Design the arm that carries one driven wheel of an 80 kg delivery robot and lets it follow the floor; there are two in each robot, 4,000 a year. Measured from the wheel's axle, whose 17 mm shaft has flats 14 mm apart and lies across the arm, the arm rocks on a 10 mm pin 110 mm behind and 28.5 below, and a second such pin 28.5 straight below the axle takes a neighbouring arm's push; both run in flanged bushes of 12 mm outside diameter, 46 mm over the flanges. The axle's clamp has M6 bolts 16 mm before and behind the axle and 4 mm dowels 10 mm to the side of them, on opposite sides; a castor's carrier sits over the pivot on M6 screws 20 mm before and behind it and dowels 9 mm to each side; and a fixed 12.7 mm upright pillar passes through 48 mm behind the axle. Two rubber buffers on the pillar, 22 mm across, stop the arm's tilt: the upper one's lower face is 2.7 mm below the axle's centre, the lower one's upper face 14.7 mm, and the arm must meet them round the pillar. The wheel's middle is 54 mm outboard of the arm's, and it presses up with 158 N, three times that in a shock.

Two cross pins and a flat seat for the axle suggest a channel that is open below: the web carries axle and castor, the walls carry the pins. It is laser cut and bent from 3.42 mm S235, 44 mm wide and 166 long, with the web's top 7 mm below the axle's centre, so that the shaft's flat lies on it.

The walls reach down to 38.5 mm below the axle, which leaves 4 mm of steel under the bush holes. There the section modulus is about 790 mm³; 158 N x 110 mm gives 22 MPa, and 66 in a shock. The offset wheel twists the open section with 8.5 N m, about 26 MPa at the pillar's slot, and turns it by about half a degree, which I accept.

Nuts are pressed into the web from below, so all screws go in from above. The pillar passes through an 18 x 15.5 slot, long in the direction in which the arm tilts.

The model, in build123d:

```python
"""Swing arm. The rear rocker. It carries the drive wheel, and under its axle the pin for the castor arm."""

import math
from build123d import *

SIDES = (1, -1)
BACK = (0, 1, 0)
CLINCH_HOLE = {4: 5.4, 5: 6.4, 6: 8.7}
STEEL_T, STEEL_R = 3.42, 4
WHEEL_D = 165
AXLE_Z = WHEEL_D / 2
AXLE_FLATS = 14
ARM_W = 44
ARM_TOP = AXLE_Z - AXLE_FLATS / 2
ARM_FOOT = 44
ARM_Z, ARM_NOSE, ARM_TAIL = ARM_TOP - STEEL_T, 26, 30  # the web's underside; past the axle; past the pivot
PIVOT_Y = 110
PIVOT_Z = 54
BUSH_D = 12
CLAMP_DOWEL = (4, 10)
CLAMP_DOWEL_X = 10
CLAMP_BOLT_Y = 16
STOP_PILLAR_Y = 48
ARM_SLOT = (18, 15.5)
SADDLE_BOLT_Y = 20
SADDLE_DOWEL_X = 9


def tan(degrees):
    return math.tan(math.radians(degrees))


def across(y):
    """A plane at y with x to the right and z upward; it faces the front."""
    return Plane.XZ.offset(-y)


def peg(at, way, d, length, draft=0.0):
    """A round pin from a point along a way, which grows by its draft."""
    if not draft:
        return Solid.make_cylinder(d / 2, length, Plane(at, z_dir=way))
    return Solid.make_cone(d / 2, d / 2 + length * tan(draft), length, Plane(at, z_dir=way))


def strip(points, thickness, inner_r):
    """The section of bent stock about a middle line, with one inside radius at every corner."""
    ways = [(Vector(b) - Vector(a)).normalized() for a, b in zip(points, points[1:])]
    pairs = list(zip(ways[:1] + ways, ways + ways[-1:]))
    mitres = [Vector(-(a.Y + b.Y), a.X + b.X) * (thickness / 2 / (1 + a.dot(b))) for a, b in pairs]
    left, right = ([Vector(p) + m * side for p, m in zip(points, mitres)] for side in SIDES)
    section = Face(Wire.make_polygon(left + right[::-1]))
    for (a, b), *both in list(zip(pairs, left, right))[1:-1]:
        for corner, radius in zip(both[:: 1 if a.cross(b).Z > 0 else -1], (inner_r, inner_r + thickness)):
            section = section.fillet_2d(radius, [section.vertices().sort_by_distance(corner)[0]])
    return section


def upright_holes(d, places, low=-300, high=300):
    return [peg((x, y, low), (0, 0, 1), d, high - low) for x, y in places]


def diagonal(x, y, at=(0, 0)):
    return [(at[0] + side * x, at[1] + side * y) for side in SIDES]


def cross_hole(y, d):
    return peg((-ARM_W, y, PIVOT_Z - ARM_Z), (1, 0, 0), d, 2 * ARM_W)


def rocker(nose):
    """A channel, open below, with its pivot and the seat of its saddle at +y; the underside of its web is z = 0, under the axle."""
    t, wall, foot = STEEL_T, (ARM_W - STEEL_T) / 2, ARM_FOOT - ARM_Z
    with BuildPart() as arm:
        extrude(across(-nose) * strip([(-wall, foot), (-wall, t / 2), (wall, t / 2), (wall, foot)], t, STEEL_R), amount=nose + PIVOT_Y + ARM_TAIL, dir=BACK)
        fillet(arm.edges().filter_by(Axis.X).group_by(Axis.Z)[0], 8)
        add(cross_hole(PIVOT_Y, BUSH_D), mode=Mode.SUBTRACT)
        add(upright_holes(CLINCH_HOLE[6], diagonal(0, SADDLE_BOLT_Y, (0, PIVOT_Y))) + upright_holes(CLAMP_DOWEL[0], diagonal(SADDLE_DOWEL_X, 0, (0, PIVOT_Y))), mode=Mode.SUBTRACT)
    return arm.part


with BuildPart() as arm:
    add(rocker(ARM_NOSE))
    add(cross_hole(0, BUSH_D), mode=Mode.SUBTRACT)
    with BuildSketch():
        with Locations((0, STOP_PILLAR_Y)):
            SlotOverall(*ARM_SLOT, rotation=90)
        with Locations(diagonal(0, CLAMP_BOLT_Y)):
            Circle(CLINCH_HOLE[6] / 2)
        with Locations(diagonal(CLAMP_DOWEL_X, CLAMP_BOLT_Y)):
            Circle(CLAMP_DOWEL[0] / 2)
    extrude(amount=STEEL_T, mode=Mode.SUBTRACT)

result = arm.part
```
